- Spacer on a small shaft: it holds a cam at its height above a ball bearing and passes the clamping force on to the bearing's inner ring.
- Measured from the bearing's upper face, the cam's underside is at 3.1.
- Shaft diameter 3.99.
- The inner ring is 4 inside and 4.8 outside. The outer ring, which stands still, has a 6.2 bore; the shields between them lie 0.2 below the face.
- An M2 bolt, tightened to 0.15 N·m, clamps the stack with roughly 375 N.
- It turns with the shaft, 90° to and fro, in greased, dry surroundings.
- Yearly need: 1,200.

This is a short tube in pure compression, drilled and parted from stainless 303 bar and then faced to 3.1 mm. The length sets the cam's height, so that is the dimension to hold.

The bore is 4.05 mm and slides over the shaft. The outside is 5.6 mm, wider than the bearing's inner ring, to give the cam a broader seat. It still clears the standing outer ring by 0.3 mm and passes over the recessed shields without touching.

The tightest contact is on the inner ring, between 4.05 and 4.8 mm diameter, an area of 5.2 mm². The clamp puts 375 / 5.2 = 72 MPa there, which the steel carries easily. Tumbling takes off the burrs that would tilt the cam.

The part in CadQuery (millimetres):

```python
"""Cam collar."""

import cadquery as cq

CHAMBER_H = 9
CHAMBER_Z = 5.5
CHAMBER_TOP = CHAMBER_Z + CHAMBER_H
BEARING_W = 2.5
GLAND_L = 1.4
WALL_T = 0.8
BACKUP_T = 0.5
BACKUP_AT = WALL_T + GLAND_L  # from the chamber's end
BEARING_AT = BACKUP_AT + BACKUP_T
CAM_Z = 22.8
COLLAR_D, COLLAR_BORE = 5.6, 4.05
COLLAR_L = CAM_Z - CHAMBER_TOP - BEARING_AT - BEARING_W

result = (
    cq.Workplane("XY")
    .circle(COLLAR_D / 2)
    .circle(COLLAR_BORE / 2)
    .extrude(COLLAR_L)
)
```
